Five upright pivots in a lifting arm each need a shaft, 125 a year in all. The arm swings by hand through half a turn at most, and the shaft carries the tilting moment from one link to the next.

What it meets, measured along the pivot:
- Two taper roller bearings, bore 30, with centres 65 mm apart. Their inner rings are clamped to a spacer between them, and this clamping sets the preload.
- A cap at each end, with a Ø30 socket for the shaft. With everything tight, the socket floors are 126 mm apart. The caps sit in fork plates whose middles are 120 mm apart.
- An M12 countersunk screw through each cap, reaching up to 18 mm into the shaft.

The worst moment is 1.2 kN m. The pivot is greased and sealed.

The caps must clamp the bearings' inner rings before the shaft can bottom in both sockets. The shaft, which ties the caps together, is therefore 125 mm long between socket floors 126 apart, and the last millimetre stays open.

Fork plates 120 apart turn 1.2 kN m into 10 kN at each end. That force acts 27.5 mm outside the bearing's centre, so the shaft bends with 275 N m there. On a Ø30 section (2650 mm³) this is 104 MPa. I choose 42CrMo4, which leaves a wide margin for knocks.

The diameter is ground to 29.97 mm, so that rings and caps slide on by hand and the inner ring can move as the preload is drawn up. It is one plain diameter without shoulders or grooves, turned from bar and ground.

Each end has a blind M12 thread 22 mm deep, four more than the screw needs, and a 1 mm chamfer to lead it into the rings.

The model, in OpenSCAD:

```openscad
// Elbow shaft.

$fn = 96;

M = 12;
PITCH = 1.75;
TAP_DRILL = 10.2;
PIVOT_D = 30;
PIVOT_SHAFT_L = 125;
PIVOT_THREAD = 22;
RUN_FIT = 0.03;
CHAMFER = 1;
eps = 0.01;

// A hole down from the origin.
module hole(d, depth) {
    translate([0, 0, -depth])
        cylinder(d = d, h = depth + eps);
}

// Blind thread, drilled three pitches deeper.
module blind_tap(depth) {
    hole(M, depth);
    hole(TAP_DRILL, depth + 3 * PITCH);
}

// A cylinder down from the origin, chamfered at both ends.
module chamfered_rod(r, length, c) {
    rotate_extrude()
        polygon([
            [0, -length],
            [r - c, -length],
            [r, -length + c],
            [r, -c],
            [r - c, 0],
            [0, 0]
        ]);
}

length = PIVOT_SHAFT_L;

difference() {
    chamfered_rod((PIVOT_D - RUN_FIT) / 2, length, CHAMFER);
    blind_tap(PIVOT_THREAD);
    translate([0, 0, -length])
        mirror([0, 0, 1])
            blind_tap(PIVOT_THREAD);
}
```
